Please design the seat for a small roller valve on a moving carriage. Each machine has three, so 60 a year.

The datum is the crest of a level 38 mm tube, on which the seat stands. A fixed cam edge runs parallel to the tube, 68 mm outward and 73 mm up. The valve lies flat with its roller pointing outward. Its roller's middle is 13 mm above its foot, and the roller's tip is 53 mm from the line of its two M5 bolts. These are 39 mm apart along the tube. On the cam the roller must be pressed in by 5 mm.

The fitter needs 2 mm of adjustment every way on the level. Allow 50 N on the roller, pushing inward.

The cam fixes the seat: 73 − 13 = 60 mm above the crest, with the bolts 68 + 5 − 53 = 20 mm outward. A 40 × 60 × 5 mm angle gives that height without any bending. Its 60 mm leg stands centred on the tube, and its 40 mm leg is the shelf.

I saw 56 mm lengths of mild steel and drill two holes in a jig, 39 mm apart and 22.5 mm from the angle's outer corner. They are 9 mm for M5 bolts, which gives the 2 mm of adjustment. Thick washers must bridge them. About 4 mm of shelf is left beyond each hole.

The roller's 50 N, 73 mm above the weld, bends the upright leg with 3.7 N m. Over 56 × 5 mm that is 16 MPa. The stay is painted with the carriage.

CAD program (CadQuery, mm):

```python
"""Valve stay, drawn upside down: the shelf's upper face lies on Z = 0, and the leg's end at Z = 60 stands on the tube's crest.

X runs along the tube; Y points outward from the leg's inward face, which is 2.5 inward of the tube's middle.
"""

import cadquery as cq

NEAR, FAR = -1, 1
SIDES = (NEAR, FAR)


def stock(kind, w, h, wall=0):
    """A stock section: w along Y, h along Z."""
    return {"type": kind, "w": w, "h": h, **({"wall": wall} if wall else {})}


STRIKER_Y = 203
TUBE_Y = 135
STAY = stock("angle", 40, 60, 5)
STAY_L = 56
STAY_HOLE = 9
PILOT_BOLT = 19.5
ROLLER_TIP = 53
ROLLER_PRESS = 5
TRIP_Y = STRIKER_Y + ROLLER_PRESS - ROLLER_TIP


def sawn(section, length):
    """A length of stock along X."""
    w, h, wall = section["w"], section["h"], section["wall"]
    return (
        cq.Workplane("YZ")
        .polyline([(0, 0), (w, 0), (w, wall), (wall, wall), (wall, h), (0, h)])
        .close()
        .extrude(length)
    )


result = (
    sawn(STAY, STAY_L)
    .copyWorkplane(cq.Workplane("XY"))
    .pushPoints([(STAY_L / 2 + s * PILOT_BOLT, TRIP_Y - TUBE_Y + STAY["wall"] / 2) for s in SIDES])
    .circle(STAY_HOLE / 2)
    .cutBlind(STAY["wall"])
)
```
